In a stepping machine, a roller carries the rear of each footplate along a floor track. A shoe on the roller's axle must be steered and kept from lifting by a bar on each side. Design that bar. Heights are from the track's running face, widths from its middle line.

- The track's two upturned ends are 447 mm apart inside. Each has a 5.5 mm hole 11.5 mm up and 33 mm out.
- The shoe reaches 23.5 mm out between the bars. Its hooks reach 31.5 mm out, with their tops 5.5 mm up.
- The roller's fork passes 20 mm up; the track ends 46 mm out.
- Loads at mid-length: 80 N sideways, 100 N upward.
- The shoe is nylon and rubs along the bar at up to 37 strides a minute. Shoes bring in grit and damp, and the track is wiped daily.
- 240 a year.

Coating would wear off under the shoe, so the bar is bare 304 stainless. Flat stock of 16 x 10 mm needs only sawing to 447 mm, then an M5 thread 12 mm deep in each end for a screw through the track's upturned end. Nothing stands on the running faces.

The 16 mm side lies flat. The inner face is then 25 mm out, 1.5 mm from the shoe, and the hook laps 6.5 mm under the bar. The underside is 6.5 mm up, 1 mm above the hook, and the top at 16.5 mm clears the fork by 3.5 mm.

Held only at its ends, the bar sees 80 x 447 / 4 = 8.9 N m sideways, or 21 MPa, and 42 MPa from the upward pull. Sideways it bends about 0.2 mm, well inside the shoe's clearance.

CAD program (FreeCAD, mm):

```python
"""Guide bar, along z from one sawn end. x runs across the track and y up, from the bar's own middle, which lies 33 out from the track's middle line and 11.5 above its running face."""

import FreeCAD as App
import Part
from FreeCAD import Vector
from math import radians, tan

Z = Vector(0, 0, 1)
PITCH = {3: 0.5, 4: 0.7, 5: 0.8, 6: 1.0, 8: 1.25, 10: 1.5, 12: 1.75}  # ISO 261, coarse

DECK_FRONT = 566
DECK_REAR = 1018
TRACK_T = 2.5
GUIDE_LENGTH = DECK_REAR - DECK_FRONT - 2 * TRACK_T


def drill(shape, at, along, d, depth, thread=0):
    """A drilled hole, at full diameter to its depth, with its drill's point; thread is the length that is tapped, always with a coarse pitch."""
    core = d - PITCH[d] if thread else d
    shape = shape.cut(Part.makeCylinder(core / 2, depth, at, along))
    if thread:
        shape = shape.cut(Part.makeCylinder(d / 2, thread, at, along))
    point = Part.makeCone(core / 2, 0, core / 2 / tan(radians(59)), at + along * depth, along)
    return shape.cut(point)


w, h = 16, 10
piece = Part.makeBox(w, h, GUIDE_LENGTH, Vector(-w / 2, -h / 2, 0))
piece = drill(piece, Vector(0, 0, 0), Z, 5, 16, 12)
piece = drill(piece, Vector(0, 0, GUIDE_LENGTH), Z * -1, 5, 16, 12)

result = piece.removeSplitter()
Part.show(result)
```
